Design the battery holder inside a small toy's zinc body. Datum: midline x = 0, body seam y = 0 (positive rearwards), z up.

- Cell: soft pouch, up to 27 wide, 20.5 high and 5.3 thick, centred at z 20.8, with 0.5 mm foam tape on both faces. It needs 0.8 mm to swell; sockets in front of it end at y −4.6. Leads pass both its ends at z 14 to 16.
- Back shell: bosses ending at y 3.6, two of 3.7 mm at x ±6.2, z 6.6, and two of 6.2 mm at x ±7.8, z 34.8.
- Circuit board: lies in slots behind, x ±13.5, z 18 to 18.8, front edge at y 3.7. Only your part keeps it in.
- A charging plug pushes that board forwards with up to 35 N, which must not reach the cell. The front shell has ledges at y −5.1, z 17.3 to 18.7, outwards from x ±13.6.

Room: below z 32.6. It is 30 mm wide from z 14 to 26, 28 mm above that, between the feet of the arms' stems, and 28 mm below it, between the dowel bosses; under z 9.5 the hips leave 18 mm, of which a screw boss fills x ±2.3 up to z 6.3. 100,000 a year.

The cell must be insulated from zinc, so the holder is an ABS injection moulding: a 1.1 mm tray from y 2.5 to 3.6. With its tapes the cell then ends at y −3.8, which leaves the 0.8 mm for swelling.

The tray's rear face lies on the bosses, 0.1 mm from the board's edge, and so shuts the board in. Two lugs take 1.7 mm screws through 1.9 mm holes.

The plug's push goes round the cell. A wall at each end, 1.2 mm thick at its root, runs forward to y −5.0, 0.1 mm short of the ledges. At the ledge each wall bears on about 1.0 x 1.4 mm, so even 35 N on one wall alone gives some 24 MPa, which ABS bears. The walls start at z 16.6, so the leads pass beneath them.

Four low fences, 2.5 mm high, locate the cell above and below with 0.2 mm to spare. The walls taper by 0.6° and the fences by 2°, so the tool opens straight, without slides.

The model, in FreeCAD:

```python
"""Cell carrier. An insulating tray. Screwed into the back, it shuts the rear board in its slots; its walls lead the push of a USB plug past the cell."""

import math
import FreeCAD as App
import Part
from FreeCAD import Vector

LEFT, RIGHT = 1, -1  # the robot's own sides, by the sign of x
HANDS = (LEFT, RIGHT)
DRAFT = 1.0
CORE_DRAFT = 0.6  # ribs and long bosses
PLAY = 0.1  # on each side, between mouldings that only locate each other
FIT = 2 * PLAY  # across a peg, tab or flange

SMALL_CLEAR = 1.9
CELL_W = 27
CELL_H = 20.5
CELL_Z = 20.8
CARRIER_Y, CARRIER_T, CARRIER_WALL, CARRIER_DEPTH = 2.5, 1.1, 1.2, 7.5  # leaves the cell 0.8 to swell
CARRIER_SCREW, CARRIER_WALL_Z, CARRIER_WALL_L, FENCE_W, FENCE_H = (6.2, 6.6), 21.3, 9.4, 4.6, 2.5


def slab(x, z, w, h):
    """A block of the carrier's thickness, w by h, centred on (x, z)."""
    return Part.makeBox(w, CARRIER_T, h, Vector(x - w / 2, CARRIER_Y, z - h / 2))


def pulled(x, z, w, h, y0, y1, draft):
    """A rectangle w by h, centred on (x, z), stood up at y0 and extruded to y1 < y0; it narrows by draft on its way."""
    d = (y0 - y1) * math.tan(math.radians(draft))
    return Part.makeWedge(x - w / 2 + d, y1, z - h / 2 + d, z - h / 2, x - w / 2,
                          x + w / 2 - d, y0, z + h / 2 - d, z + h / 2, x + w / 2)


def pair(points):
    """The points (x, z) and their mirror images."""
    return [(hand * x, z) for x, z in points for hand in HANDS]


def lug(x, z):
    """A screw lug with a round end about (x, z), running up into the plate."""
    r, top = FENCE_W / 2, z + 4
    sides = Part.makePolygon([Vector(x - r, WELL_Y, z), Vector(x - r, WELL_Y, top),
                              Vector(x + r, WELL_Y, top), Vector(x + r, WELL_Y, z)])
    end = Part.Arc(Vector(x + r, WELL_Y, z), Vector(x, WELL_Y, z - r), Vector(x - r, WELL_Y, z)).toShape()
    return Part.Face(Part.Wire(sides.Edges + [end])).extrude(Vector(0, -CARRIER_T, 0))


WELL_Y = CARRIER_Y + CARRIER_T  # the back's wells and bosses end here, and the carrier lies on them

half_w, half_h = CELL_W / 2 + FIT, CELL_H / 2 + FIT
# the cell's leads pass under the walls
walls = [(x, z, CARRIER_WALL, CARRIER_WALL_L)
         for x, z in pair([(half_w + CARRIER_WALL / 2, CARRIER_WALL_Z)])]
fences = [(x, z, FENCE_W, CARRIER_WALL)
          for x, z in pair([(CARRIER_SCREW[0], CELL_Z + way * (half_h + CARRIER_WALL / 2)) for way in (1, -1)])]

plate = slab(0, CELL_Z, 2 * half_w, 2 * half_h)
plate = plate.makeFillet(1.5, [e for e in plate.Edges if e.BoundBox.YLength > CARRIER_T / 2])
carrier = plate.multiFuse([slab(*r) for r in walls + fences] + [lug(x, z) for x, z in pair([CARRIER_SCREW])])
for x, z in pair([CARRIER_SCREW]):
    carrier = carrier.cut(Part.makeCylinder(SMALL_CLEAR / 2, CARRIER_T + 2, Vector(x, CARRIER_Y - 1, z), Vector(0, 1, 0)))
carrier = carrier.removeSplitter()

ribs = [pulled(*r, CARRIER_Y, CARRIER_Y - CARRIER_DEPTH, CORE_DRAFT) for r in walls]
ribs += [pulled(*r, CARRIER_Y, CARRIER_Y - FENCE_H, 2 * DRAFT) for r in fences]
carrier = carrier.multiFuse(ribs).removeSplitter()

result = carrier
Part.show(result)
```
